Low on each front corner of a driverless truck, a curved steel band covers a safety scanner. The band must come off with one hand tool so that the scanner can be taken out sideways. This part holds the band at one screw; there are three on each side, or 1,800 a year.

Taking the screw's axis as datum:

- A 6 mm steel plate lies overhead, its underside 28 mm above the axis and its edge flush with the part's outer face. It is the only thing to hang from.
- The band is 3 mm thick and lies flat against the part's outer face. Its lower edge is 34 mm below the axis, and nothing may show beneath it.
- Screw: M6 × 12 button head, from outside.
- Load: a person's foot or knee, 500 N square to the band at the screw.
- Floor dust and damp mopping.

A small tab hanging from the plate reaches the screw with the least metal. It is laser cut from 8 mm S355, tapped M6 and welded round its top edge on the inner side and both ends; a bead on the outer face would hold the band off. A folded bracket would need a nut, which nobody can hold behind the closed band.

The tab is 20 mm wide and 40 mm high. Its top meets the plate 28 mm above the screw, and its foot ends 12 mm below, well hidden by the band. Two 4 mm corner radii take off the sharp lower corners.

A 500 N kick bends it at the weld: 500 N × 28 mm = 14 N·m, over 213 mm³, is 66 MPa in the tab. The weld, with a 4 mm throat on its three sides, has 146 mm³ and takes 96 MPa. Both are far below the 355 MPa at which the steel yields. The screw has 9 mm left behind the band, so it fills the whole 8 mm thread. Powder coating with the chassis covers the part against damp.

CAD program (CadQuery, mm):

```python
"""Hood lug. Hangs under the hood plate; its origin is the mouth of its thread, x points up and z out through the band."""

import cadquery as cq

HOOD_Z = (120, 188)
HOOD_PLATE_T = 6
HOOD_LUG = (8, 20, 40)

HOOD_SCREW_Z = sum(HOOD_Z) / 2

thick, wide, high = HOOD_LUG
top = HOOD_Z[1] - HOOD_PLATE_T - HOOD_SCREW_Z
lug = (
    cq.Workplane("XY", origin=(top - high, 0, -thick))
    .box(high, wide, thick, centered=(False, True, False))
    .edges("|Z and <X")
    .fillet(4)
    .faces(">Z")
    .workplane(origin=(0, 0, 0))
    .hole(6)
)

result = lug
```
